Our oil separator, a lying pressure vessel of 304 stainless, needs a port for its safety valve, which opens at 24 bar. We make 400 vessels a year, with one such port each.

The port points out horizontally, 39 mm above the vessel's axis. The wall there is 2.5 mm thick with an outer radius of 76.6 mm, so your part meets it at a slant. You may choose the size of the hole in the wall.

The valve has a male G 1/4 thread, 9 mm long, and a 6 mm inlet. It seals on a copper washer, 17 mm outside and 13.5 mm inside, which takes about 10 kN to seat. The valve is screwed in after welding and may be changed later with two spanners. Neither the vessel's wall nor the weld should feel the tightening torque.

Tightening the valve is the hardest load on this part, so its outer end is a hexagon, 19 mm across flats, for the second spanner. It is turned from hexagon bar, which brings the flats with it. 304 stainless welds to the vessel.

The hexagon's end face carries the whole 17 mm washer. G 1/4 is tapped 11.5 mm deep for the valve's 9 mm, so the valve seats on its washer before the thread ends. The 10 kN act on the wall round the thread: 10,000 / (0.866 × 19² − π/4 × 13.16²) = 57 MPa.

Behind it, a round neck of 11 mm enters the vessel, which needs only a small hole. The neck is 19 mm long. It passes right through the slanted wall on its far side too, and still holds the hexagon more than 5 mm off the vessel, with room for the weld.

The bore is 6 mm, as wide as the valve's inlet, so the boss does not throttle it.

The model, in CadQuery:

```python
"""Valve boss. Welded into the separator's head; the safety valve screws into its hexagon."""

import math

import cadquery as cq

G_14 = 13.16
EDGE = 0.5
VALVE_HEX, VALVE_NECK, VALVE_BORE, VALVE_CORE, VALVE_THREAD_L = (19, 19), (11, 19), 6, (11.8, 14), 11.5

flats, hex_length = VALVE_HEX
neck_d, neck_length = VALVE_NECK

result = (
    cq.Workplane("XY")
    .polygon(6, flats / math.cos(math.pi / 6))
    .extrude(hex_length)
    .faces(">Z").workplane()
    .circle(neck_d / 2)
    .extrude(neck_length)
    .faces(">Z").edges().chamfer(EDGE)
    .faces(">Z").workplane().hole(VALVE_BORE)
    .faces("<Z").workplane().hole(*VALVE_CORE)
    .faces("<Z").workplane().hole(G_14, VALVE_THREAD_L)  # G 1/4, ISO 228
)
```
